A press pad on the 20 mm rod of a compact air cylinder holds bags down during a robot's swing, and this part keeps the pad's side load of 240 N off the cylinder's own bearing. Distances count downward from the cylinder's front face: that face has a 35 mm centring recess 2.5 deep and four M8 threads on a 46.5 square, a 10 thick bridge plate with a 36 bore lies against it, the rod's shoulder rises to 51, and with the lowest bag the pad's face is at 218.5. The hall is dusty, greasing should not be needed, and one guide goes into each of 40 tools a year.

Between the bridge and the rising shoulder there is room down to 51, and the further apart the bearings are, the less they carry. I run the guide to 48 and put a dry composite bush, 20 × 23 × 20, at each end. Their centres are 30 apart. The lower one takes 240 × (180.5 + 30) / 30 = 1,680 N, or 4.2 MPa on 20 × 20, which such bushes bear easily without grease.

The body is 35 across and 50 long. Its upper end passes the bridge and enters the cylinder's recess by 2 mm with 0.04 play, so cylinder and guide share one axis. An 82 flange, 8 thick, bears on the bridge and has four 9 mm holes for screws into the cylinder. It is turned from a 6061 blank. Pilot, flange face and the 23 mm seat are finished in one chucking, since any error there would bind the rod.

The part in CadQuery (millimetres):

```python
"""Rod guide. Its nose is z = 0; its upper end passes through the bridge and centres in the cylinder."""

import cadquery as cq

LEAD_IN = 0.5  # chamfer on bores, spigots and shaft ends
CLEAR = {3: 3.4, 4: 4.5, 5: 5.5, 6: 6.6, 8: 9, 10: 11, 12: 13.5}  # clearance holes, ISO 273 medium
PILOT_PLAY = 0.04
PRESS_HOLES = 46.5
PRESS_SPOTS = [(x * PRESS_HOLES / 2, y * PRESS_HOLES / 2) for x in (-1, 1) for y in (-1, 1)]
BRIDGE_T = 10
GUIDE_D, GUIDE_L, GUIDE_PILOT, GUIDE_FLANGE_D, GUIDE_FLANGE_T = 35, 50, 2, 82, 8
GUIDE_SEAT = 23
GUIDE_NECK = GUIDE_L - GUIDE_PILOT - BRIDGE_T  # from its nose to the face that bears on the bridge


def turned(points):
    """A solid of revolution about z, from (radius, z) points."""
    return cq.Workplane("XZ").polyline(points).close().revolve(360, (0, 0, 0), (0, 1, 0))


r, pilot, bore, flange, c, under = GUIDE_D / 2, (GUIDE_D - PILOT_PLAY) / 2, GUIDE_SEAT / 2, GUIDE_FLANGE_D / 2, LEAD_IN, GUIDE_NECK - GUIDE_FLANGE_T
guide = (
    turned([(bore, c), (bore + c, 0), (r - c, 0), (r, c), (r, under), (flange - c, under), (flange, under + c), (flange, GUIDE_NECK), (pilot, GUIDE_NECK),
            (pilot, GUIDE_L - c), (pilot - c, GUIDE_L), (bore + c, GUIDE_L), (bore, GUIDE_L - c)])
    .faces(">Z").workplane(origin=(0, 0, 0))
    .pushPoints(PRESS_SPOTS)
    .hole(CLEAR[8])
)

result = guide
```
